The floor, walls and ceiling of an incubator's chamber must enclose at least 110 litres, wipe clean with 70% ethanol, and stand condensate and 90 °C. In mm from the chamber's middle (x, z) and back from the cabinet's front frame (y), they clear a 464 x 576 opening in that frame, hold a gasket on an edge 1.5 ahead, and meet a 466 x 578 back plate at y 480. A heating mat is bonded round floor and walls from y 60 to 430 and an insulating board lies on top; four stands carry the floor at x ±179 to ±197, y 15 to 55 and 435 to 475, eight bushes at y 45 and 445, z -240 and 248 carry shelves, up to 24 kg on the front four, and a 16 mm vent tube enters the ceiling at y 340, in 2,000 chambers a year.

I bend the whole loop from one sheet, about 2 m long, so there is a single lengthwise seam to weld. It lies along the middle of the floor and leaves the corners unbroken. The sheet is 1 mm 304, laser-cut and polished: it needs no paint under ethanol, and passes the mat's heat readily.

Inside, the chamber is 456 x 568 x 480 mm, which makes 124 litres. The four long corners have a 30 mm radius, so a cloth reaches into them. The floor stays flat out to x ±198, just past the stands' flanges.

At 458 x 570 mm outside, it stays 3 mm clear of the frame, which would draw off heat. The front edge stands 1.5 mm proud of the frame for the gasket to grip.

If they share the load evenly, each front bush carries 24 x 9.81 / 4 = 59 N. The vent tube's hole is 16.1 mm, a close fit for a watertight weld.

The model, in CadQuery:

```python
"""Liner. Floor, walls and ceiling about the chamber's middle, with a welded seam along the floor."""

import cadquery as cq

SHEET = 1
ROOM_W = 456
ROOM_H = 568
ROOM_D = 480
ROOM_R = 30
LIP = 1.5
LID_Y = 320
PORT_R = 20
VENT_Y = LID_Y + PORT_R
VENT_D = 16
SEAM = 0.2


def block(width, height, radius):
    """Solid block over the liner's full depth, its long edges rounded."""
    return (
        cq.Workplane("XZ", origin=(0, -LIP, 0))
        .rect(width, height)
        .extrude(-LIP - ROOM_D)
        .edges("|Y")
        .fillet(radius)
    )


liner = block(ROOM_W + 2 * SHEET, ROOM_H + 2 * SHEET, ROOM_R + SHEET).cut(block(ROOM_W, ROOM_H, ROOM_R))

seam = cq.Workplane("XY").box(SEAM, 3 * ROOM_D, 4 * SHEET).translate((0, 0, -ROOM_H / 2))
vent = cq.Workplane("XY", origin=(0, VENT_Y, 0)).circle(VENT_D / 2 + 0.05).extrude(ROOM_H)

result = liner.cut(seam).cut(vent)
```
